The deck closes a robot's round base and carries its shelf frames. Datum: its centre; x left, y rearward, in mm.

- Chassis: M6 threads below at (±162, 0 and ±70), in flanges 190 long.
- Side frames above: M6 threads at (±224, ±30 and ±62), M5 at (±209, ±90). Tray posts: M5 at (±180, ±170).
- Covers below, held by M4 screws from underneath: (±110, ±235), (±235, 46), (±219, -50), (±130, 205).
- Lids on top, M4 screws: (±160, ±35), (±70, ±153), (±43, -220), (±43, -183). The main lid is 340 x 320, centred.
- Batteries, 278 x 229 together, and the 40 x 286 bar that holds them down lift out at the centre; a 60 x 60 scanner at (0, -230), with a 14 mm plug behind.
- Cables: 11 x 40 at (±224, 0).
- Stay within a 545 circle, 502 across its flattened sides.
- Each frame presses with up to 680 N.
- 300 yearly.

The frames stand 62 mm outboard of the chassis screws, so the plate bends there. 680 N x 62 mm is 42 N m. Of 190 mm along the screw line, about 140 mm is left between holes; at 6 mm thick that gives some 50 MPa, low for 6061-T6.

Six millimetres also holds M4 threads directly, so covers and lids need no nuts.

The main lid lies over the chassis screws, so those are countersunk flush from above. The frame and tray screws are sunk from below.

The battery opening is 284 x 292 mm, 3 mm clear at each side of the batteries and at each end of their bar. The scanner's is 64 x 81 mm and leaves at least 6 mm at the front edge. The outline is a 537 mm circle, flattened to 494 mm.

Laser cutting gives outline and openings; the screw holes are drilled, sunk and tapped in a jig.

CAD program (CadQuery, mm):

```python
"""Deck."""

import math
import cadquery as cq

SIDES = (1, -1)
BASE_R, BASE_HALF_W, SIDE_LEAN, SIDE_BLEND = 279.5, 258, 3, 70
DECK_T, DECK_INSET = 6, 11
HATCH_OPENING = (284, 292)
HATCH_SCREWS = [(a * x, b * y) for a in SIDES for b in SIDES for x, y in ((160, 35), (70, 153))]
SCANNER_OPENING = (32, -261, -180)
SCANNER_PLATE_SCREWS = [(s * 43, y) for s in SIDES for y in (-220, -183)]
RING_SCREWS = [(s * x, y) for s in SIDES for x, y in ((110, -235), (235, 46), (110, 235))]
BAND_POSTS = [(s * x, y) for s in SIDES for x, y in ((219, -50), (130, 205))]
DECK_SCREWS = [(s * 162, y) for s in SIDES for y in (-70, 0, 70)]
RAIL_X = 204
RAIL_T = 10
POST_T = 20
POST_Y = 90
POST_X = RAIL_X + RAIL_T
SILL_SCREW_YS = (-62, -30, 30, 62)
HARNESS_SLOT = (40, 11)
SPACERS = [(a * 180, b * 170) for a in SIDES for b in SIDES]
CLEARANCE = {3: 3.4, 4: 4.5, 5: 5.5, 6: 6.6}
SUNK_HEAD = 2.24


def tan(angle):
    return math.tan(math.radians(angle))


def cos(angle):
    return math.cos(math.radians(angle))


def grid(width, height, x=0, y=0):
    return [(x + a * width / 2, y + b * height / 2) for a in SIDES for b in SIDES]


def window(width, height, radius, y=0):
    return cq.Sketch().push([(0, y)]).rect(width, height).reset().vertices().fillet(radius)


def countersink(body, face, spots, d):
    """Holes for ISO 10642 screws whose heads lie flush with face."""
    return (
        body.faces(face)
        .workplane(origin=(0, 0, 0))
        .pushPoints(spots)
        .cskHole(CLEARANCE[d], SUNK_HEAD * d, 90)
    )


def plate(thickness, inset=0.0):
    """The base seen from above: a circle with two flattened, slightly ridged sides."""
    half, far = BASE_HALF_W - inset / cos(SIDE_LEAN), BASE_R + 20
    end = half - far * tan(SIDE_LEAN)
    sides = (
        cq.Workplane("XY")
        .polyline([(end, -far), (half, 0), (end, far), (-end, far), (-half, 0), (-end, -far)])
        .close()
        .extrude(thickness)
    )
    return (
        cq.Workplane("XY")
        .circle(BASE_R - inset)
        .extrude(thickness)
        .intersect(sides)
        .edges("|Z")
        .filter(lambda e: abs(e.Center().y) > 1)
        .fillet(SIDE_BLEND - inset)
    )


SILL_SCREWS = [(s * (POST_X + POST_T / 2), y) for s in SIDES for y in SILL_SCREW_YS]
FOOT_SCREWS = grid(2 * RAIL_X + RAIL_T, 2 * POST_Y)

scanner_half, scanner_front, scanner_rear = SCANNER_OPENING

deck = (
    plate(DECK_T, DECK_INSET)
    .faces(">Z")
    .workplane(origin=(0, 0, 0))
    .pushPoints([(s * (POST_X + POST_T / 2), 0) for s in SIDES])
    .slot2D(*HARNESS_SLOT, 90)
    .cutThruAll()
    .faces(">Z")
    .workplane(origin=(0, 0, 0))
    .placeSketch(
        window(*HATCH_OPENING, 6),
        window(2 * scanner_half, scanner_rear - scanner_front, 6, (scanner_front + scanner_rear) / 2),
    )
    .cutThruAll()
    .faces(">Z")
    .workplane(origin=(0, 0, 0))
    .pushPoints(RING_SCREWS + BAND_POSTS + HATCH_SCREWS + SCANNER_PLATE_SCREWS)
    .hole(4)
)
deck = countersink(deck, ">Z", DECK_SCREWS, 6)
deck = countersink(deck, "<Z", SILL_SCREWS, 6)
deck = countersink(deck, "<Z", FOOT_SCREWS + SPACERS, 5)

result = deck
```
